We need a threaded end for the sheet-steel handle of a hand clamp. An M8 × 1.25 adjusting screw runs through it and pushes it rearward with up to 6 kN.

Take the rear edge of the handle's tube as zero, forward positive. The tube is rolled from 1.52 mm sheet, with a 12.96 mm bore and an open slot, 5.3 mm wide, along one side. Its last 1.5 mm can be necked in, tapering to 15 mm outside and 11.96 mm inside at the edge. The joint is permanent, and the handle is case hardened afterwards.

A flat link, 4.76 mm thick with a round end of 6 mm radius, bears on the screw's tip. The centre of that end must be able to come back to +9.5 mm. The screw's 16 mm head comes as near as -18 mm. Fingers touch the outside, so no sharp steps. Workshops are damp. Yearly need: 100,000.

A thread in the tube itself would be interrupted by the slot, so this is a solid ring of cold-heading steel C10C. It is headed, grooved and copper brazed into the tube. It is tapped only after brazing, which keeps the copper out of the thread. Then handle and ring are hardened together, and nickel plated against the damp.

A 12.96 mm spigot, 6 mm long, fills the bore. The tube's necked end sits in a groove 1.5 mm wide and 11.96 mm across, and the shoulder in front of it wedges in the neck if the braze gives way. That can't hold 6 kN, as the neck only tapers and the slotted tube would spread. So the braze must carry the whole load: beside the slot it covers about 4.1 × 35 = 144 mm² of the spigot, and 6,000 / 144 is about 42 MPa of shear, which sound copper brazing stands.

The body reaches 15 mm behind the tube, clear of the screw's head. With the spigot that leaves 19.3 mm of thread: 6,000 / (π × 8 × 19.3) is about 12 MPa of mean shear, which soft steel stands easily. A 90° countersink, 11.3 mm across, makes room for the link's round end.

Outside, the ring is 11.5 mm across and flares to 15 mm to meet the tube without a step.

The part in FreeCAD (millimetres):

```python
"""Collar. Z runs forward from its rear end, so the tube's rear edge is at z = 15.

GRIP_Y and REAR_Y count from another zero; only their difference, the length of the tube's neck, is used.
"""

import FreeCAD as App
import Part
from FreeCAD import Vector

SHEET = 1.52
GRIP_D = 16
GRIP_Y = (30.5, 63)
REAR_D = 15
REAR_Y = 29
THREAD = 8
COLLAR_D, COLLAR_L, COLLAR_R = 11.5, 15, 0.4  # brazed in, as the handle's rolled end can't be tapped
FLARE_Y, FLARE_R = 11, 6  # where it widens to the grip
SPIGOT_D, SPIGOT_L, SEAT_D = GRIP_D - 2 * SHEET, 6, 11.3  # its countersink takes the link's tail
GROOVE_D, GROOVE_L = REAR_D - 2 * SHEET, GRIP_Y[0] - REAR_Y


def circles_at(shape, *heights):
    return [
        e for e in shape.Edges
        if isinstance(e.Curve, Part.Circle)
        and abs(e.Curve.Axis.z) > 0.999
        and any(abs(e.Curve.Center.z - z) < 1e-4 for z in heights)
    ]


top = COLLAR_L + SPIGOT_L
profile = [
    (0, 0),
    (COLLAR_D / 2, 0),
    (COLLAR_D / 2, FLARE_Y),
    (REAR_D / 2, COLLAR_L),
    (GROOVE_D / 2, COLLAR_L),
    (GROOVE_D / 2, COLLAR_L + GROOVE_L),
    (SPIGOT_D / 2, COLLAR_L + GROOVE_L),
    (SPIGOT_D / 2, top),
    (0, top),
    (0, 0),
]
face = Part.Face(Part.makePolygon([Vector(x, 0, z) for x, z in profile]))
collar = face.revolve(Vector(0, 0, 0), Vector(0, 0, 1), 360)
collar = collar.makeFillet(FLARE_R, circles_at(collar, FLARE_Y))
collar = collar.makeFillet(COLLAR_R, circles_at(collar, 0, top))

collar = collar.cut(Part.makeCylinder(THREAD / 2, top + 2, Vector(0, 0, -1)))
collar = collar.cut(Part.makeCone(SEAT_D / 2, 0, SEAT_D / 2, Vector(0, 0, top), Vector(0, 0, -1)))

result = collar
Part.show(result)
```
